A robot's upper arm is a 6061-T6 tube that must couple to the wider port of its shoulder joint. Design the piece between them. Heights count from the port's face, towards the tube.

- Port: bore 82 mm; three holes for 5 mm dowels on a 100 mm circle at 90, 180 and 270°. The dowels are 10 mm long and stand 4 mm into the port.
- A two-part V ring pulls the faces together. Its 15° flank lies 2.7 mm from the face at 59 mm radius and 3.4 mm at 56.3 mm. The ring reaches to 5.6 mm.
- A rubber band, 145 mm inside and about 150 mm outside, needs a shoulder at 6 mm.
- Tube: end face at 32 mm, 107.95 mm outside, bored 102.6 mm for 11 mm.
- Wires with 6.5 mm plugs pass through the middle.
- Load: 556 N m, bending or twist, when a joint's brake stops the arm: it slips at 5.5 N m, ahead of a 101:1 gear. The motor alone gives 330 N m at most.
- 4,000 pieces a year.

Everything here is round about one axis, so it is turned, in 6061-T6 because it is welded to a tube of the same alloy. The coupling is finished after welding, which makes it true to the arm.

A spigot 81.92 mm across and 8 mm long enters the port before the 4 mm of dowel does, so the joint is centred first. The lip is 118 mm across with a 15° flank to match the V ring, and the neck behind it has 1 mm radii at its root. The three dowel holes are tight and 7 mm deep, and leave 3 mm of metal to the neck.

An 11 mm end wall with a 74 mm hole backs the coupling and lets the wires through. The rim is 147 mm across where the band bears. From there the outside slopes down to the tube over 16 mm, with 3 and 8 mm radii, so bending passes without a step. A 10 mm spigot centres the tube for the weld.

The model, in build123d:

```python
"""Shoulder flare."""

import math
from types import SimpleNamespace
from build123d import *

LEAD = 0.5  # lead-in chamfer
PLAY = 0.02  # a side, off a spigot; some take half or twice as much
DOWEL_TIGHT = 0.02
R6 = {10: 0.024, 18: 0.029, 30: 0.035}  # ISO 286, up to that size: the middle of r6
CLIP_GROOVE_W = 1.1
CLIP_LAND = 1
LIP, LIP_H, LIP_ANGLE, LIP_ROOT = 2.7, 3.5, 15, 1  # tapered lip of a clamped coupling, and the radius at its root
END_WALL = 11
DOWEL_D = 5
DOWEL_IN = 6
TIGHT_DEPTH = DOWEL_IN + 1
PIN_ANGLES = (90, 180, 270)
SLIDE_H = 2.7
SLIDE_GAP = 0.3
SLIDE_RECESS = 1.7
GUIDE_L = 10
BEARING_W, BEARING_RELIEF, SEAL_W, WAVE_H = 7, 0.5, 4, 0.8
WASHER_T = 1.5
STAR_T = 1.52
TOOTH_H = 4
GUARD_W, GUARD_H = 7, 13
RING_H = 4
READER_H = 5
POST_H = 28


def joint_size(**given):
    """A joint stands along z: cap up, output down, side port along +x, origin where the two axes cross."""
    s = SimpleNamespace(**given)
    s.port_r, s.band_r, s.collar_r, s.recess_r = s.r - 1.5, s.r - 1, s.r - 3.7, s.r - 1.5
    s.seat_r = s.band_r - s.band_t
    s.spigot_r = s.pilot_r - 2 * PLAY
    if s.clamped:
        s.neck_r = s.lip_r - LIP_H
    s.cap_screw_r = s.r - 6.5
    s.pitch_r = s.gear * 1.27
    s.collar_z = -s.out + s.band / 2
    s.slide_z = s.collar_z + SLIDE_GAP
    s.mouth_z = s.slide_z + SLIDE_H - SLIDE_RECESS
    s.face_z = -s.out + s.flange_t
    s.end_z = -s.out - s.spigot
    s.head_z = s.face_z - s.flange_grip
    s.cam_z = s.face_z + 3
    s.seat_z = s.face_z + s.gear_l
    s.front_z = s.seat_z + SEAL_W + 1 + BEARING_RELIEF
    s.stack_z = s.front_z + BEARING_W + 1.5
    s.pot_z = s.stack_z + s.stack + s.winding + 1
    s.plate_z = s.pot_z + s.plate_t
    s.rear_z = s.plate_z - 1.2 - WAVE_H - BEARING_W
    s.brake_z = s.plate_z + 3
    s.star_z = s.brake_z + WASHER_T
    s.disc_z = s.star_z + STAR_T + WASHER_T
    s.ring_z = s.plate_z + GUARD_H + 0.5
    s.guide_z = s.ring_z - 1 - GUIDE_L
    s.clip_z = s.ring_z + READER_H + RING_H
    s.board_z = s.plate_z + POST_H
    s.tube_z = s.end_z + 1.5
    s.tube_l = s.clip_z + CLIP_GROOVE_W + CLIP_LAND - s.tube_z
    s.plate_r, s.guard_r, s.lining_r = s.plate_screws_r + s.plate_m / 2 + 2.2, s.star_r + 1, s.star_r - TOOTH_H
    s.solenoid_r, s.reader_r = s.guard_r + GUARD_W + 0.5, s.ring_r + 0.4
    s.motor_ring_d, s.output_ring_d = s.thread - 2, s.guide - 1
    s.motor_seat_d, s.output_seat_d = (d + next(over for size, over in R6.items() if d <= size) for d in (s.motor_ring_d, s.output_ring_d))
    s.lead_r = (s.gap_r + s.stator_r) / 2
    return s


LARGE_BOARD = SimpleNamespace(name="Large", r=48, hole_r=10.5, post_r=41, port_x=42, tube_x=-15, way=9, cooled=True, encoder_plugs=(288, 316, 130),
                              motor_y=34, motor_blade=6.3, motor_amps=20, pitch=5, plug_w=11, plug_h=18, motor_d=4.5)
LARGE = joint_size(
    name="Large", r=75, wall=4, out=88, port=88, band=12, band_t=1.5, clamped=True, pilot_r=41, blend=6, fill_round=6,
    rim_z=58.5, rim_slant=16, top_z=89, top_slant=4, cap_round=10, cap_wall=3, cap_screws=(30, 90, 150, 210, 270, 330),
    gear=32, gear_r=71, gear_l=42, gear_step=15, gear_bolts_r=66, output_r=55, output_bolts_r=50, cam_w=18, m=5, gear_screw=35, flange_screw=16,
    flange_t=12, flange_grip=6.5, pocket=(19, 36), web=6, gear_ring=10, stator_r=47, gap_r=30, stack=31, winding=6, plate_t=6, plate_screws_r=52, plate_m=4,
    bearing=(30, 42), seal=37, nose=(25, 32), cam_d=28, rotor_d=36, thread=25, bore=19.844, tube=(19.05, 2.11), guide=18, star_r=24, ring_r=22, board=LARGE_BOARD,
    output_bolts=16, disc_t=0.8, disc_free=1.9, disc_h=1.1, spigot=8, lip_r=59, clamp_m=5, clamp_screw=25, clamp_screw_r=65, clamp_seat=16)
UPPER_TUBE = (107.95, 3.2)
FLARE_L, FLARE_RIM, TUBE_LAP = 32, 11, 10
DOWN = (Align.CENTER, Align.CENTER, Align.MAX)
OVER = Rot(180, 0, 0)


def tan(degrees):
    return math.tan(math.radians(degrees))


def polar(r, degrees, z=0):
    return (r * math.cos(math.radians(degrees)), r * math.sin(math.radians(degrees)), z)


def from_below(places):
    return [place * OVER for place in places]


def corner_points(points):
    """An outline with its corners cut: each point, and the middle of the arc that leads to it, if any.
    A third number at a corner is its radius or, if negative, its chamfer."""
    out = []
    for k, p in enumerate(points):
        here = Vector(*p[:2])
        if len(p) == 2:
            out.append((here, None))
            continue
        back, on = ((Vector(*q[:2]) - here).normalized() for q in (points[k - 1], points[(k + 1) % len(points)]))
        half = math.radians(back.get_angle(on)) / 2
        setback = p[2] / math.tan(half) if p[2] > 0 else -p[2]
        middle = here + (back + on).normalized() * p[2] * (1 / math.sin(half) - 1) if p[2] > 0 else None
        out += [(here + back * setback, None), (here + on * setback, middle)]
    return out


def section(points, plane=Plane.XZ):
    path = corner_points(points)
    with BuildSketch(plane) as sketch:
        with BuildLine():
            for (start, _), (end, middle) in zip(path, path[1:] + path[:1]):
                if middle is not None:
                    ThreePointArc(start, middle, end)
                elif (end - start).length > 1e-6:
                    Line(start, end)
        make_face()
    return sketch.sketch


def bore(places, d, depth):
    with Locations(*places):
        Cylinder(d / 2, depth, align=DOWN, mode=Mode.SUBTRACT)


def tight_holes(places):
    bore(places, DOWEL_D - DOWEL_TIGHT, TIGHT_DEPTH)


def lip_outline(s, z, way):
    """The outside of a clamped coupling, from its face at z into the piece, which lies toward way."""
    return [(s.lip_r, z, -0.3), (s.lip_r, z + way * LIP), (s.neck_r, z + way * (LIP + LIP_H * tan(LIP_ANGLE)), LIP_ROOT), (s.neck_r, z + way * s.band / 2, LIP_ROOT)]


def pin_circle(s, z):
    return [Pos(polar(s.output_bolts_r, a, z)) for a in PIN_ANGLES]


def flange_pins(s, z):
    return from_below(pin_circle(s, z))


def tube_socket_r(tube):
    return round(tube[0] / 2 - tube[1] + 0.5, 1)


def flare_outline(s, tube):
    """A tube's flared end; z = 0 is the coupling's face."""
    outer, socket, spigot_r = tube[0] / 2, tube_socket_r(tube) - PLAY, s.spigot_r
    return [(spigot_r - 4, -s.spigot, -LEAD), (spigot_r, -s.spigot, -LEAD), (spigot_r, 0), *lip_outline(s, 0, 1), (s.port_r, s.band / 2), (s.port_r, FLARE_RIM, 3), (outer, FLARE_L - 5, 8),
            (outer, FLARE_L), (socket, FLARE_L), (socket, FLARE_L + TUBE_LAP, -LEAD), (socket - 2.5, FLARE_L + TUBE_LAP), (socket - 2.5, END_WALL, 4), (spigot_r - 4, END_WALL, -LEAD)]


s = LARGE
tube = UPPER_TUBE

with BuildPart() as piece:
    revolve(section(flare_outline(s, tube)), Axis.Z)
    tight_holes(flange_pins(s, 0))

result = piece.part
```
